Background: at each end of a heavy driverless carrier, two sheet covers meet in the middle, below the end girder. They need a member behind the seam. At the front, the same member steadies the foot of a mast's arm.

Requirements, with heights from the floor and widths from the middle:
- It can only be held at the top, by the girder's underside at 765 mm.
- The 3 mm covers lie on its front. Their lower edges fold inward by 20 mm at heights 50 to 53.
- One M8 screw a cover, at ±20, height 108.
- Each cover hangs on a 16 mm pin at ±50, height 470. The pin's 19 mm head starts 22 mm behind the cover. It must hold until the cover is lifted 2 mm.
- The arm's foot has two M12 bolts at ±75, height 600, and presses with up to 7 kN at height 530.
- Twelve a year, and both ends should use one part.

It hangs from the girder like a cantilever, so the arm's push sets its thickness. 7 kN at 235 mm below the girder is 1.65 kN m. On a section of 200 x 20 mm that gives 123 MPa, which S355 carries easily; 10 mm plate would see four times as much and yield. At 20 mm it also stays inside the 22 mm to the pins' heads.

The plate is laser-cut, 707 mm long, and ends at height 58, 5 mm above the covers' folds. The M12 and M8 holes are drilled in a jig and tapped.

The pin holes are 20 mm wide and centred at 472. A 16 mm pin rests on the bottom of its hole with the head caught behind. Lifted by 2 mm, the pin is central and the 19 mm head passes. At the rear the two M12 threads stay empty, which costs less than a second part. Its edges are broken by 0.3 mm by hand.

CAD program (CadQuery, mm):

```python
"""End upright, drawn lying flat: X runs from the middle, Y is the height from the floor, and the covers lie on the top face."""

import cadquery as cq

EDGE_BREAK = 0.3  # off the open edges of pieces too large to tumble; on laser-cut and sawn ones by hand, before painting
TOP = 960
DECK_T = 5
FRAME_TOP = TOP - DECK_T
GIRDER_H = 190
GIRDER_LOW = FRAME_TOP - GIRDER_H
COVER_SCREW_Z = (108, 712)
MIDDLE_SCREW_X = 20
ANGLE_LOW = 58
UPRIGHT_W = 200
UPRIGHT_T = 20
COVER_PIN = (16, 22)
COVER_PIN_HOLE = 20
MIDDLE_PIN = (50, 470)
COVER_LIFT = (COVER_PIN_HOLE - COVER_PIN[0]) / 2
ARM_LOW_BOLT = (75, 600)
ARM_LOW_BOLTS = [(s * ARM_LOW_BOLT[0], ARM_LOW_BOLT[1]) for s in (-1, 1)]

MIDDLE_PIN_HOLES = [(s * MIDDLE_PIN[0], MIDDLE_PIN[1] + COVER_LIFT) for s in (-1, 1)]

upright = (
    cq.Workplane("XY", origin=(0, ANGLE_LOW, 0))
    .box(UPRIGHT_W, GIRDER_LOW - ANGLE_LOW, UPRIGHT_T, centered=(True, False, False))
    .faces("|Z")
    .edges()
    .chamfer(EDGE_BREAK)
    .faces(">Z")
    .workplane(origin=(0, 0, 0))
    .pushPoints(ARM_LOW_BOLTS)
    .hole(12)
    .pushPoints([(s * MIDDLE_SCREW_X, COVER_SCREW_Z[0]) for s in (-1, 1)])
    .hole(8)
    .pushPoints(MIDDLE_PIN_HOLES)
    .hole(COVER_PIN_HOLE)
)

result = upright
```
